A rotating disc times the helium of a cold head. Distances are measured back from its sealing face.

A polyimide stator, 25.9 mm across, presses on that face. Together with the gas in the ports, it pushes the rotor back with up to 920 N. It has a 5 mm supply hole at the centre and a 5 mm cylinder port at 7.5 mm radius. The space behind the rotor is the exhaust.

A 30 × 47 × 9 mm ball bearing sits from 2 to 11 mm back and takes the thrust. Its circlip follows, with lugs pointing inwards. The crank pin's tip, 4.95 mm thick at 12.5 mm radius, comes from behind to 11.6 mm and turns the rotor at 72 rpm. It enters blind. A moving yoke passes 18 mm back.

At the displacers' cold end the pin stands on the port's radius. Supply opens about 30° before that and shuts 100° after. Exhaust opens 55° before the warm end and shuts 105° after. The two must never connect. Seen on its face, the rotor turns anticlockwise. 300 a year, dry running.

The face needs a hard skin for dry sliding, so the rotor is 7075-T6, turned, ported on the mill and hard anodised. The bearing seat is then ground and the face lapped.

Each port opens early and shuts late, because a 5 mm hole meets a 5 mm round-ended slot 39° before their centres line up. So the supply groove's centreline spans only 50° and opens for 128°; the exhaust slot spans 80° and opens for 158°. Both are shut for 27° and 47° between.

The supply groove is 5 mm deep and joined to the centre by a spoke. The exhaust slot goes right through.

A 33.5 mm flange, 2 mm thick, passes the thrust to the bearing's inner ring. Behind the seat the body drops to 29 mm to clear the circlip's lugs, and ends 1 mm short of the yoke. The pin's slot is 5 mm wide with a flared mouth, and stops just before the bearing seat.

The part in OpenSCAD (millimetres):

```openscad
// Valve rotor. The sealing face is at z = 24 and looks toward +z; the back end is at z = 7.

$fn = 96;

LEAD_IN = 0.7;
THROW = 12.5;
TIP_D = 5;
TIP_X = 12.4;
ROTOR_D = 30;
ROTOR_X = 7;
BEARING_X = 13;
BEARING_W = 9;
VALVE_X = 24;
VALVE_PORT = 5;
VALVE_R = 7.5;
// start, sweep: each leads its dead centre, the exhaust far enough to blow down before the downstroke
INLET_ARC = [-60, 50];
EXHAUST_ARC = [115, 80];
CHAMFER = 0.6;
eps = 0.01;

module rod(d, z0, z1) {
    translate([0, 0, z0]) cylinder(d = d, h = z1 - z0);
}

// Points along an arc, without its last one.
function arc(r, start, sweep, centre = [0, 0], n = 48) =
    [for (i = [0 : n - 1]) let (a = start + sweep * i / n) centre + r * [cos(a), sin(a)]];

// A round-ended slot of width w along an arc of radius r.
module slot_arc(r, start, sweep, w) {
    end = start + sweep;
    polygon(concat(
        arc(r + w / 2, start, sweep),
        arc(w / 2, end, 180, r * [cos(end), sin(end)]),
        arc(r - w / 2, end, -sweep),
        arc(w / 2, start + 180, 180, r * [cos(start), sin(start)])
    ));
}

// A round-ended slot along x, its ends centred on x0 and x1.
module slot(x0, x1, w) {
    hull() for (x = [x0, x1]) translate([x, 0]) circle(d = w);
}

// A lead-in round the crank pin's slot.
module flare(size = LEAD_IN) {
    hull()
        for (x = [THROW - 0.5, ROTOR_D - THROW + 0.5])
            translate([x, 0, ROTOR_X - eps])
                cylinder(r1 = TIP_D / 2 + size + eps, r2 = TIP_D / 2 - eps, h = size + 2 * eps);
}

module turned_rotor() {
    d = ROTOR_D + 0.01;
    rod(d, BEARING_X + CHAMFER, VALVE_X);
    translate([0, 0, BEARING_X]) cylinder(d1 = d - 2 * CHAMFER, d2 = d, h = CHAMFER);
    rod(ROTOR_D - 1, ROTOR_X, VALVE_X);  // passes the circlip's lugs
    rod(ROTOR_D + 3.5, BEARING_X + BEARING_W, VALVE_X);
}

// Inlet groove, exhaust slot, and the slot for the crank pin's tip.
module inlet() {
    slot_arc(VALVE_R, INLET_ARC[0], INLET_ARC[1], VALVE_PORT);
    rotate(INLET_ARC[0] + INLET_ARC[1] / 2) slot(0, VALVE_R, VALVE_PORT - 0.5);
}

module exhaust() {
    slot_arc(VALVE_R, EXHAUST_ARC[0], EXHAUST_ARC[1], VALVE_PORT);
}

module drive() {
    slot(THROW - 0.5, ROTOR_D - THROW + 0.5, TIP_D);
}

difference() {
    union() turned_rotor();
    translate([0, 0, VALVE_X - VALVE_PORT]) linear_extrude(VALVE_PORT + eps) inlet();
    linear_extrude(VALVE_X + eps) exhaust();
    linear_extrude(TIP_X + 0.5) drive();
    flare();
}
```
